- Closes the underside of a drone's folding front arm, forms the arm's lower pivot and stands on the floor. 100,000 a year.
- Datum: hinge axis at x = y = 0, the finished arm's underside at z = 0, rotor axis at x = 76, floor at z = -34.
- The arm's open face lies at z = 4.1 from the hinge to x = 9, then slopes to z = 1 at x = 14. The arm is 9 mm wide, with an 18.2 mm round pod at the rotor, 14.8 mm inside.
- Arm bosses at x = 28 and 59, ending at z = 2.4, are drilled for 1.4 mm screws. The arm's root has a 4.8 mm bore.
- The frame's seat has a 5.2 mm socket, 2.1 mm deep, with its rim at z = 3.
- The frame's stops meet the arm's flanks, so the cover must be narrower than the arm. The arm goes in from above, past a detent spring in the frame whose bump stands 3.9 mm from the hinge axis.
- A tenon on the arm reaches down to z = -8: 4.5 x 7.3 mm at the top, 4.0 x 6.4 mm at its end, centred 8.9 mm from the rotor axis, 25.5 degrees toward -y. It hangs from a lug on the pod, 9.6 mm wide, which reaches 12.2 mm from the rotor axis and ends at z = 1.
- Load: 8 N upward at the floor. Grass and grit.

Cover, pivot and leg all face down, so one ABS moulding from a two-plate mould can be all three, and the arm needs no separate leg.

The plate is 1 mm thick, 0.85 mm on the slope, and follows the arm's stepped underside. Under the hinge it carries a 5 mm journal, 2 mm long, which runs in the seat with 0.2 mm of play. A 4.6 mm spigot above it enters the arm's bore, so that the pivot's side load passes straight into the arm and not through the screws. Cups round the screw holes sink the heads into the plate.

The leg tapers from 6.8 x 9.6 mm to 4.8 x 6 mm and is hollow with a 1.05 mm wall. A solid leg would sink and weigh more. The hollow is open at the top and fits over the tenon with 0.1 mm a side, so sideways knocks go into the arm. A thin lip inside the pod centres the round end. A shallow groove runs round the top of the leg.

The part in CadQuery (millimetres):

```python
"""Leg cover left."""

import math
import cadquery as cq

RIB_DRAFT = 0.6
ARM = 76  # hinge to rotor
COVER = 1.0
NECK_LOW = 3.1
FRONT_KNEE = (9, 14)
LOWER_JOURNAL = 5
LOWER_LONG = 2
WIRE_BORE = 4.8
SMALL_CLEAR = 1.6
LEAD_IN = 0.35  # on the journals and in their bores
PLAY = 0.2  # on the diameter of moulded running fits
HEEL = 8.4  # the cover's round end; the cover stays clear of the stops, and its chamfer pushes the spring aside as the arm goes in
POD = 18.2
POD_WALL = 1.7  # the pod's wall round the lip
COVER_SCREWS, COVER_CUP = (28, 59), 2.4
LEG_TURN, LEG_OUT, LEG_LONG = -25.5, 12.2, 34
LEG_TOP, LEG_TIP = (6.8, 9.6), (4.8, 6)
LEG_WALL = 1.05
LEG_SEAM = (0.3, 0.45)  # the groove round the top of the leg: deep, high
TIP = 0.8 - LEG_LONG


def tan(degrees):
    return math.tan(math.radians(degrees))


def peg(x, y, z0, z1, d, draft=RIB_DRAFT):
    """A round boss or hole, d across at z0, that narrows toward z1."""
    high = abs(z1 - z0)
    foot, way = cq.Vector(x, y, z0), cq.Vector(0, 0, 1 if z1 > z0 else -1)
    if draft:
        return cq.Solid.makeCone(d / 2, d / 2 - high * tan(draft), high, foot, way)
    return cq.Solid.makeCylinder(d / 2, high, foot, way)


def underside(knee, z, start, end):
    """The side view of the arm's underside, raised by z."""
    return [(start, NECK_LOW + z), (knee[0], NECK_LOW + z), (knee[1], z), (end, z)]


def leg_section(z, wall=0.0):
    """The leg's outline at that height, drawn at z = 0."""
    down = (COVER - z) / (COVER - TIP)
    deep, wide = (a + (b - a) * down for a, b in zip(LEG_TOP, LEG_TIP))
    return (
        cq.Sketch()
        .rect(deep - 2 * wall, wide - 2 * wall)
        .vertices()
        .fillet(1.5 - wall)
        .moved(cq.Location(cq.Vector(LEG_OUT + 0.05 - 0.5 * down - deep / 2, 0, 0)))
    )


def leg_loft(low, z_low, high, z_high):
    return (
        cq.Workplane("XY")
        .placeSketch(
            high.moved(cq.Location(cq.Vector(0, 0, z_high))),
            low.moved(cq.Location(cq.Vector(0, 0, z_low))),
        )
        .loft(ruled=True)
        .rotate((0, 0, 0), (0, 0, 1), LEG_TURN)
        .translate((ARM, 0, 0))
    )


def leg_body(wall=0.0, top=COVER):
    """The leg up to that height; with a wall, its hollow."""
    return leg_loft(leg_section(TIP + wall, wall), TIP + wall, leg_section(top, wall), top)


# arm, heel and pod
cover = (
    cq.Workplane("XZ")
    .polyline(underside(FRONT_KNEE, 0, 0, ARM) + underside(FRONT_KNEE, COVER, 0, ARM)[::-1])
    .close()
    .extrude(HEEL / 2 + 0.1, both=True)
    .union(peg(0, 0, NECK_LOW + COVER / 2, NECK_LOW + COVER, HEEL, 0))
    .union(peg(0, 0, NECK_LOW + COVER / 2, NECK_LOW, HEEL, 40))
    .union(peg(ARM, 0, 0, COVER, POD, 0))
)

# journal and wire stub
journal = (
    cq.Workplane("XY", origin=(0, 0, NECK_LOW - LOWER_LONG))
    .circle(LOWER_JOURNAL / 2)
    .extrude(LOWER_LONG + 0.1)
    .faces("<Z")
    .chamfer(LEAD_IN)
)
cover = cover.union(journal).union(peg(0, 0, NECK_LOW + 0.5, NECK_LOW + COVER + 1.5, WIRE_BORE - PLAY))

for x in COVER_SCREWS:
    cover = cover.union(peg(x, 0, 0.5, COVER_CUP, 5.2, 3))

# lip in the pod
lip_gap = (
    cq.Workplane("XY", origin=(ARM, 0, COVER))
    .transformed(rotate=(0, 0, LEG_TURN))
    .center(POD / 2, 0)
    .rect(8, LEG_TOP[1])
    .extrude(0.9)
)
lip = (
    cq.Workplane("XY", origin=(ARM, 0, COVER))
    .circle(POD / 2 - POD_WALL - 0.15)
    .circle(POD / 2 - POD_WALL - 1.05)
    .extrude(0.9)
    .cut(lip_gap)
)
cover = cover.union(lip)

# leg, with a tapered tip
leg_end = leg_loft(leg_section(TIP, 0.8 * tan(25)), TIP - 0.8, leg_section(TIP), TIP)
cover = (
    cover.union(leg_body(top=COVER - LEG_SEAM[1]))
    .union(leg_body(LEG_SEAM[0]))
    .union(leg_end)
)

# the hollows of the journal and of the leg
cover = cover.cut(peg(0, 0, NECK_LOW + 3, NECK_LOW - 0.8, 2.6)).cut(leg_body(LEG_WALL, COVER + 1))

for x in COVER_SCREWS:
    cover = cover.cut(peg(x, 0, -0.1, COVER_CUP - COVER, 3.1, 0)).cut(peg(x, 0, 0, 3, SMALL_CLEAR, 0))

result = cover
```
